A toy robot needs 200,000 of these push keys a year; a child's thumb presses it 0.8 mm to close a contact. Measured from the centre of the five-key group on the circuit board's face (X right, Y up, Z forward), it works through a panel window with rounded corners at (-0.7, 6.0), (-5.1, 5.1), (-6.0, 0.7), (-11.1, 0.7), (-12.0, 10.3) and (-0.7, 11.3), the second one concave with 4.8 mm radius; the panel's back is at Z 3.6 and its curved front near Z 9.5, and neighbouring keys begin at X 0, at Y 0 and within 5.3 mm of the centre. Behind it a rubber dome 3.4 mm across, centred at (-6.7, 7.2), pushes it forward from Z 2.6 and closes its contact after 0.6 mm, and the rubber mat has 1.9 mm holes down to the board at (-9.6, 1.2) and (-3.6, 10.6).

The key must not fall out forwards, must not tilt off its dome, and must not crush the contact. I mould it in ABS as a hollow cap, open at the back, so one straight pull frees it.

The cap follows the window with 0.2 mm of play, and that outline also keeps it from turning. A 1 mm thick flange, 0.65 mm wider than the cap all round, stops behind the panel with 0.45 mm of overlap. It still leaves 0.25 mm to each centreline for the next key.

Side walls are 1.1 mm and the top about 1.3 mm, curved like the panel and about 0.5 mm proud of it, so a thumb finds it. A 2.2 mm stem stands on the dome.

Two 1.2 mm feet stand over the mat's holes and end 0.8 mm above the board. A hard push therefore lands on the board, 0.2 mm after the contact closes. They stand far apart, on either side of the stem, which limits tilt.

CAD program (build123d, mm):

```python
"""Light key. X right, Y up from the floor, Z forward from the robot's axis; the brief's datum lies at (0, 79.2, 20.4)."""

import math
from build123d import *

DRAFT = 0.6
HEM_R = 40
FLANK = [(37.3, 16, 60), (33.4, 47, 250)]
HIP = [(29.3, 97, 14), (26.6, 105.2, 4), (20.6, 106.2), (19.6, 108.4, 1.2)]
KEYS_Y, KEY_R, KEY_STEM, KEY_TRAVEL = 79.2, 4.6, (6.7, 7.2), 0.8
KEY_UPPER = [(0.9, 6.2, 0.5), (5.3, 5.3, 5), (6.2, 0.9, 0.5), (10.9, 0.9, 1), (11.8, 10.1, 3), (0.9, 11.1, 1)]
KEY_LOWER = [(0.9, -6.2, 0.5), (5.3, -5.3, 5), (6.2, -0.9, 0.5), (10.7, -0.9, 1), (9.7, -11.8, 2), (0.9, -11.8, 1)]
KEY_FEET = [[(9.6, 1.2), (3.6, 10.6)], [(9.4, -1.2), (3.6, -11.5)]]
KEY_FOOT_D = 1.2
KEY_BACK = 24
KEY_FLANGE = 1
KEY_BOARD_Z = 20.4
CUT = Mode.SUBTRACT
FAR = 150
UPRIGHT = Plane(origin=(0, 0, 0), x_dir=(1, 0, 0), z_dir=(0, 1, 0))  # the robot's own axis, which runs along Y


def both(half):
    """A symmetric outline from the corners of its right half, bottom to top."""
    return [*half, *((-p[0], *p[1:]) for p in reversed(half) if p[0])]


def oblong(x0, x1, y0, y1, r=0):
    return [(x0, y0, r), (x1, y0, r), (x1, y1, r), (x0, y1, r)]


def outline(corners, grow=0.0):
    """A face through corners (x, y) or (x, y, radius), grown all round."""
    spots = [Vector(p[0], p[1]) for p in corners]
    sense = math.copysign(1, sum(a.cross(b).Z for a, b in zip(spots, spots[1:] + spots[:1])))
    ends = []
    for k, spot in enumerate(spots):
        come, go = (spot - spots[k - 1]).normalized(), (spots[(k + 1) % len(spots)] - spot).normalized()
        turn = math.atan2(come.cross(go).Z, come.dot(go))
        out = Vector(come.Y + go.Y, -come.X - go.X).normalized() * sense
        spot += out * (grow / math.cos(turn / 2))
        if len(corners[k]) < 3 or not corners[k][2]:
            ends.append([spot])
            continue
        bulge = math.copysign(1, turn * sense)
        r = max(corners[k][2] + grow * bulge, 0.1)
        leg = r * math.tan(abs(turn) / 2)
        ends.append([spot - come * leg, spot - out * (bulge * r * (1 / math.cos(turn / 2) - 1)), spot + go * leg])
    edges = []
    for here, there in zip(ends, ends[1:] + ends[:1]):
        edges += [Edge.make_three_point_arc(*here)] if len(here) == 3 else []
        edges.append(Edge.make_line(here[-1], there[0]))
    return Face(Wire(edges))


def lathe(half, grow=0.0):
    """The right half of a symmetric outline, grown all round."""
    return (outline(both(half), grow) & outline(oblong(0, FAR, -FAR, FAR))).faces()[0]


def slope(degrees):
    return math.tan(math.radians(degrees))


def prism(corners, z0, z1, draft=DRAFT, grow=0.0, at=Plane.XY):
    """The outline at z0, drawn to z1; it narrows on the way by the draft, or widens if that is negative."""
    faces = Pos(0, 0, z0) * outline(corners, grow), Pos(0, 0, z1) * outline(corners, grow - abs(z1 - z0) * slope(draft))
    return at * Solid.make_loft([f.outer_wire() for f in faces], ruled=True)


def turned(profile, at=Plane.XY, side=0):
    """The profile (radius, height) turned about the plane's normal; with a side, only the half that lies on that side of Z = 0."""
    face = profile if isinstance(profile, Face) else outline(profile)
    across = Vector(0, 0, side).cross(at.z_dir) if side else at.x_dir
    drawn = Plane(at.origin, x_dir=across, z_dir=across.cross(at.z_dir)) * face
    return Solid.revolve(drawn, 180 if side else 360, Axis(at.origin, at.z_dir))


def hollow(profile, at, side):
    """A whole turn of the profile, its seam away from the half that it cuts."""
    return turned(profile, Plane(at.origin, x_dir=(0, 0, -side), z_dir=at.z_dir))


def pin(spot, d, z0, z1, draft=DRAFT, at=Plane.XY):
    """A round post or core pin, d across at z0."""
    far = d / 2 - abs(z1 - z0) * slope(draft)
    return at * (Pos(*spot) * turned([(0, z0), (d / 2, z0), (far, z1), (0, z1)]))


def flank(side, grow=0.0):
    """The skirt's cone, so much outside or inside its skin."""
    return hollow(lathe([(HEM_R + 0.9, 0), *FLANK, (HIP[0][0] - 0.5, 103)], grow), UPRIGHT, side)


def key_shape(corners, way):
    return [(way * p[0], KEYS_Y + p[1], p[2]) for p in corners]


KEY_SHAPES = [key_shape(corners, way) for corners in (KEY_UPPER, KEY_LOWER) for way in (-1, 1)]
KEY_SPOTS = [*((way * KEY_STEM[0], KEYS_Y + up * KEY_STEM[1]) for up in (1, -1) for way in (-1, 1)), (0, KEYS_Y)]
KEY_STOPS = [*([(way * x, KEYS_Y + y) for x, y in feet] for feet in KEY_FEET for way in (-1, 1)), [(-KEY_R, KEYS_Y), (KEY_R, KEYS_Y)]]


def key_cap(body, k):
    """A hollow key with a flange behind the panel, a stem that stands on its dome, and two feet that end its stroke on the board.
    body(z0, z1, grow) is its outline drawn along Z."""
    back = KEY_BACK - KEY_FLANGE
    with BuildPart() as part:
        add(body(back + 0.5, 45, 0) & flank(1, 1))
        add(body(back, KEY_BACK, 0.65))
        add(body(back - 1, 45, -1.1) & flank(1, -0.3), mode=CUT)
        add(pin(KEY_SPOTS[k], 2.2, back, 45, -DRAFT) & flank(1, 0.4))
        add([pin(spot, KEY_FOOT_D, back + 0.5, KEY_BOARD_Z + KEY_TRAVEL) for spot in KEY_STOPS[k]])
    return part.part


k = 0

result = key_cap(lambda z0, z1, grow: prism(KEY_SHAPES[k], z0, z1, grow=grow), k)
```
